A pallet truck's mast upright stands on a solid cross-beam, beside the frame's side plate. Please design the piece that locks upright, side plate and beam together at the foot.

Datum: the beam's top face, at the middle of the upright.
- Upright: flat back, 101.6 mm wide, rising from the beam.
- Side plate: parallel to that back, 31.75 mm from it. It starts 13 mm above the beam. Its heel reaches 59 mm to the rear and 106 mm up.
- Beam top: from 63 mm behind the datum to 51 mm ahead, where a cross plate closes the space.

With each rated pallet, up to 6 kN passes fore and aft between upright and side plate. Dry indoor use. 800 a year.

The side plate ends 13 mm above the beam, so this piece has to carry it down to the beam and tie it to the upright. A solid block does that with plain welds. Its front edge stands only 5.8 mm from the cross plate, so the front seams to upright and beam are laid before that plate goes on. The side plate comes last and can't be welded at that edge; its seams run along the block's rear edge, the block's top and its own lower edge.

It is cut by plasma from 31.75 mm S355 plate, which fills the gap without machining. At 90 mm wide it leaves 5.8 mm of the upright's back free at each edge, as a ledge for the seams. At 98 mm high it stops 8 mm under the heel's top, again for a seam.

Both lower edges are bevelled 11 mm at 45°, so the welds to the beam go into grooves and not only round the outside.

The load is small for such a block: 6 kN over two upright seams of 87 mm with a 4 mm throat is under 9 MPa. The thickness comes from the gap, not from strength.

CAD program (build123d, mm):

```python
"""Foot block. Fills the gap between upright and flank, and ties both to the base beam.

Drawn lying flat: X runs along the truck from the upright's middle, Y is the height above the beam's top, Z the thickness.
"""

from build123d import *

UP = (0, 0, 1)
T32 = 31.75
GROUND_GAP = 20
BEAM_H = 69.85
BEAM_TOP = GROUND_GAP + BEAM_H
FOOT_BEVEL, FOOT_BLOCK_W, FOOT_BLOCK_TOP = 11, 90, 188


def outline(*corners):
    """A closed outline as a sketch of its own; a corner (x, y, r) is rounded."""
    with BuildSketch() as sketch:
        with BuildLine():
            Polyline(*[c[:2] for c in corners], close=True)
        make_face()
        for x, y, r in (c for c in corners if len(c) > 2):
            fillet(sketch.vertices().sort_by_distance((x, y, 0))[0], r)
    return sketch.sketch


def both_ways(half):
    """The corners of a symmetric outline, from those at +x."""
    return [*half, *[(-c[0], *c[1:]) for c in half[::-1]]]


def bevelled_foot(width, high):
    """The side view of a piece that stands on the base beam, with a weld groove at both edges."""
    return outline(*both_ways([(width / 2 - FOOT_BEVEL, 0), (width / 2, FOOT_BEVEL), (width / 2, high)]))


plan = bevelled_foot(FOOT_BLOCK_W, FOOT_BLOCK_TOP - BEAM_TOP)
with BuildPart() as part:
    extrude(plan, T32, dir=UP)

result = part.part
```
